- Job: back and sides of the column that carries a welding positioner's drive. Datum: the turning axis, and the column's front plane.
- Height: from the foot plate, 635 below the axis, to 113 above it. Foot screws leave 426 x 226 mm in plan.
- Front: a flat wall 299.8 wide closes it.
- Back, 200 behind the front: a motor, 130 square, enters here on the axis. Its adapter, 212 wide with a flat 101 above the axis, goes in first, 20 lower, and is lifted inside. The motor ends 303 behind the front. A terminal plate 260 x 200, centred 285 below the axis, goes straight in at that height.
- Motor cover: eight M4 screws at x = 0 and ±160, 107 above and 153 and 413 below the axis, none in the middle.
- Connector panel, centred 529 below: connectors reach ±100 by ±56; six M4 at x = 0, ±110, and ±67 in height.
- One side: button plate centred 36 below, M4 at ±55 by ±110; contacts within ±20 by ±95.
- Load: 2,500 N m peak about the axis, 3.2 kN down.
- 60 a year.

The shell must be stiff across its width and still have a back open enough for the motor. I use 7.94 mm S235 plate, laser-cut with all its windows and bent four times at 16 mm inside radius. Two returns leave a 300 mm opening, so the front wall makes it a closed box of 400 x 200 mm.

The motor window is 280 x 486 mm; the terminal plate passes through it flat. Its top edge is 97 mm above the axis; the adapter, lowered by 20 mm, reaches 81 mm and passes with 16 mm to spare. Even if only the two sides carry load there, 392 mm apart, each takes 2.5 × 10⁶ / 392 = 6,400 N. Beside the button window that is 6,400 / (114 × 7.94) = 7 MPa.

The connector window is 204 x 116 mm and the button window 86 x 200 mm, each smaller than its screw pattern. All cover screws get M4 threads straight in the plate, which is almost two diameters thick, so no nuts are needed inside. The top edge is broken 0.3 mm for hands.

The part in FreeCAD (millimetres):

```python
"""Head shell."""

import FreeCAD as App
import Part
from FreeCAD import Vector


def grid(xs, ys):
    return [(x, y) for y in ys for x in xs]


def row(count, pitch, middle=0):
    return [middle + (k - (count - 1) / 2) * pitch for k in range(count)]


def corners(x, y, up=0):
    return grid((-x, x), (up - y, up + y))


EDGE_BREAK = 0.3  # on cut edges that a hand meets
AXIS_H, CROWN = 635, 113  # from the foot plate to the axis, and on to the column's top
COLUMN_W, COLUMN_D = 400, 200
COLUMN_H = AXIS_H + CROWN
SHELL_T, SHELL_BEND = 7.94, 16
SHELL_OPEN = 300  # between the shell's returns, shut by a welded wall
SIDE_Y = -36
SIDE_WINDOW = (86, 200, 15)
SIDE_SCREWS = corners(55, 110)
PANEL_Y = -529
PANEL_WINDOW = (204, 116, 15)
PANEL_SCREWS = grid(row(3, 110), row(2, 134))
MOTOR_WINDOW, MOTOR_WINDOW_Y = (280, 486, 20), -146
HOOD_W = 300
HOOD_H = 500
HOOD_Y = -153
HOOD_SCREWS = [p for p in grid(row(3, HOOD_W / 2 + 10), row(3, HOOD_H / 2 + 10)) if p != (0, 0)]


def shifted(points, x=0, y=0):
    return [(u + x, v + y) for u, v in points]


def holes(points, z, d, depth):
    """Holes that go down from the height z."""
    return [Part.makeCylinder(d / 2, depth, Vector(x, y, z - depth)) for x, y in points]


def outline(size, placement):
    """A rounded rectangle (width, height, radius) about the placement's origin."""
    width, height, r = size
    x, y = width / 2, height / 2
    up = Vector(0, 0, 1)
    wire = Part.Wire([
        Part.makeLine(Vector(r - x, -y, 0), Vector(x - r, -y, 0)),
        Part.makeCircle(r, Vector(x - r, r - y, 0), up, 270, 360),
        Part.makeLine(Vector(x, r - y, 0), Vector(x, y - r, 0)),
        Part.makeCircle(r, Vector(x - r, y - r, 0), up, 0, 90),
        Part.makeLine(Vector(x - r, y, 0), Vector(r - x, y, 0)),
        Part.makeCircle(r, Vector(r - x, y - r, 0), up, 90, 180),
        Part.makeLine(Vector(-x, y - r, 0), Vector(-x, r - y, 0)),
        Part.makeCircle(r, Vector(r - x, r - y, 0), up, 180, 270),
    ])
    face = Part.Face(wire)
    face.Placement = placement
    return face


def shell():
    """A column's plate, bent four times; its back lies on z = 0 and its front on z = 200. The turning axis is at x = y = 0, and y is up."""
    foot = App.Placement(Vector(0, -AXIS_H, COLUMN_D / 2), App.Rotation(Vector(1, 0, 0), 90))
    side = App.Placement(Vector(COLUMN_W / 2, SIDE_Y, COLUMN_D / 2), App.Rotation(Vector(0, 1, 0), 90))
    length = Vector(0, COLUMN_H, 0)

    bent = outline((COLUMN_W, COLUMN_D, SHELL_BEND + SHELL_T), foot).extrude(length)
    top = [e for e in bent.Edges if e.CenterOfMass.y > CROWN - 0.001]
    bent = bent.makeChamfer(EDGE_BREAK, top)

    inside = outline((COLUMN_W - 2 * SHELL_T, COLUMN_D - 2 * SHELL_T, SHELL_BEND), foot).extrude(length)
    opening = Part.makeBox(SHELL_OPEN, COLUMN_H, COLUMN_D, Vector(-SHELL_OPEN / 2, -AXIS_H, COLUMN_D / 2))
    bent = bent.cut(inside).cut(opening)

    window = outline(SIDE_WINDOW, side).extrude(Vector(-SHELL_T, 0, 0))
    screws = [h.transformed(side.toMatrix()) for h in holes(SIDE_SCREWS, 0, 4, SHELL_T)]
    return bent.cut([window] + screws)


head = shell()
windows = [
    outline(size, App.Placement(Vector(0, y, 0), App.Rotation())).extrude(Vector(0, 0, SHELL_T))
    for size, y in ((MOTOR_WINDOW, MOTOR_WINDOW_Y), (PANEL_WINDOW, PANEL_Y))
]
screws = holes(shifted(HOOD_SCREWS, y=HOOD_Y) + shifted(PANEL_SCREWS, y=PANEL_Y), SHELL_T, 4, SHELL_T)

result = head.cut(windows + screws).removeSplitter()
Part.show(result)
```
